- Turns a robot's arm, and leads a lamp cable into it. Needed: 2,000 a year.
- Datum: the inner face of the torso's side plate; plus is outward, along the axis.
- Bearings 12 x 24 x 6 mm at 0 to 6 and 40 to 46. A spacer with a 12.2 mm bore fills the gap between their inner rings, and carries the nut's force past the balls.
- Inboard: a gear with a 12 mm bore from 0 to -22.5, then friction washer, driven plate, springs and a self-locking M12 x 1 nut, down to -35.7. The plate must turn with the shaft; the gear may slip on it.
- Angle sensor from 46 to 53: bore 15 mm with a flat 1 mm deep.
- Arm channel: bears at 67.2, with a 12.2 mm centre hole and four M3 threads on a 24 mm circle, at ±45° and ±145° from straight up. A 3 mm stop plate goes on the same screws from inboard.
- Cable with its plug on: needs a 6 mm way.
- Load: 50 N at the hand, 0.28 m from the axis, in any direction.
- The arm should come off by undoing one nut.

A pull of 50 N at 0.28 m bends the shaft with 14 N m. Twelve millimetres outside and 6 mm inside leave 159 mm³, so the stress is 88 MPa. Stainless 303 carries that, turns cleanly and needs no coating where the gear slips.

Diameters grow outward as far as the flange: 11.98 mm through gear and bearings, a 15 mm collar for the sensor, then a 31 mm flange. The whole shaft therefore slides in from the arm's side, and the nut at its inner end holds everything. The collar's step bears on the outer bearing's inner ring.

The flange is 8 mm thick, with four clearance holes for the arm's screws. A 12 mm spigot beyond it centres the channel.

Two flats are milled after turning. One, at the threaded end, drives the clutch plate and stops short of the gear. The other, on the collar, drives the sensor. The 6 mm bore opens to 7 mm at both ends, so the plug doesn't catch.

The model, in OpenSCAD:

```openscad
// Shoulder shaft. Slides through sensor, bearings and gear, so the arm comes off with one nut. Its end is threaded M12 x 1; one flat drives the clutch plate, one the sensor.

$fn = 96;
eps = 0.01;

ARM_WALL = 2.2;
CLEAR_M3 = 3.4;  // ISO 273 clearance hole
WEB_X = 80;
HORN = 15;
PINION_W = 8;
GEAR_BACK = HORN + PINION_W - 0.5;  // from the plate to the far face of a gear
LINING_T = 1;
CLUTCH_FLAT = 1;
GEAR_PLAY = 0.02;
SHOULDER_BEARING = [12, 24, 6];
SHOULDER_HOUSING_LENGTH = 46;
HUB_X = 145;
ARM_PCD = 24;
ARM_BOLT_ANGLES = [45, 145];
SHAFT_BORE = 6;
SHAFT_MOUTH = 7;
SHAFT_COLLAR = 15;
SHAFT_FLANGE = [31, 8];
SHAFT_END = -37;
SENSOR = [30, 7];
SENSOR_FLAT = 1;

BRACKET_X = HUB_X + ARM_WALL;  // the face of the arm's bracket that the flange bears on

module block(x0, x1, y0, y1, z0, z1) {
    translate([x0, y0, z0]) cube([x1 - x0, y1 - y0, z1 - z0]);
}

// Places children on a circle, at each angle to both sides of the x axis.
module paired(d, angles) {
    for (angle = angles, s = [1, -1])
        rotate([0, 0, s * angle]) translate([d / 2, 0, 0]) children();
}

function toward(a, b, distance) = a + (b - a) * distance / norm(b - a);

// A profile for the lathe from [diameter, z] corners; a third number is the chamfer of that corner.
function turned(steps) = let (n = len(steps), corners = [for (s = steps) [s[0] / 2, s[1]]]) [
    for (k = [0 : n - 1])
        each len(steps[k]) > 2
            ? [for (other = [(k + n - 1) % n, (k + 1) % n]) toward(corners[k], corners[other], steps[k][2])]
            : [corners[k]]
];

FLANGE_FACE = BRACKET_X - WEB_X;
SHAFT_D = SHOULDER_BEARING[0] - GEAR_PLAY;
FLANGE_BACK = FLANGE_FACE - SHAFT_FLANGE[1];
SHAFT_TIP = FLANGE_FACE + 3;
MOUTH_DEPTH = (SHAFT_MOUTH - SHAFT_BORE) / 2 / tan(30);
LINING_AT = -GEAR_BACK - LINING_T;
FLAT_END = LINING_AT + LINING_T / 2;
SENSOR_FLAT_END = SHOULDER_HOUSING_LENGTH + SENSOR[1] + 1;
SHOULDER_SHAFT = turned([
    [SHAFT_BORE, SHAFT_END + MOUTH_DEPTH],
    [SHAFT_MOUTH, SHAFT_END],
    [SHAFT_D, SHAFT_END, 0.7],
    [SHAFT_D, SHOULDER_HOUSING_LENGTH],
    [SHAFT_COLLAR, SHOULDER_HOUSING_LENGTH, 0.3],
    [SHAFT_COLLAR, FLANGE_BACK],
    [SHAFT_FLANGE[0], FLANGE_BACK, 0.3],
    [SHAFT_FLANGE[0], FLANGE_FACE, 0.5],
    [SHOULDER_BEARING[0], FLANGE_FACE],
    [SHOULDER_BEARING[0], SHAFT_TIP, 0.5],
    [SHAFT_MOUTH, SHAFT_TIP],
    [SHAFT_BORE, SHAFT_TIP - MOUTH_DEPTH]
]);

difference() {
    rotate_extrude() polygon(SHOULDER_SHAFT);

    // the arm's screws
    paired(ARM_PCD, ARM_BOLT_ANGLES)
        translate([0, 0, FLANGE_BACK - 1]) cylinder(d = CLEAR_M3, h = SHAFT_FLANGE[1] + 2);

    // the clutch plate's flat
    block(SHOULDER_BEARING[0] / 2 - CLUTCH_FLAT, SHAFT_D, -SHAFT_D, SHAFT_D, SHAFT_END - eps, FLAT_END);

    // the sensor's flat
    block(SHAFT_COLLAR / 2 - SENSOR_FLAT, SHAFT_D, -SHAFT_D, SHAFT_D, 0, SENSOR_FLAT_END);
}
```
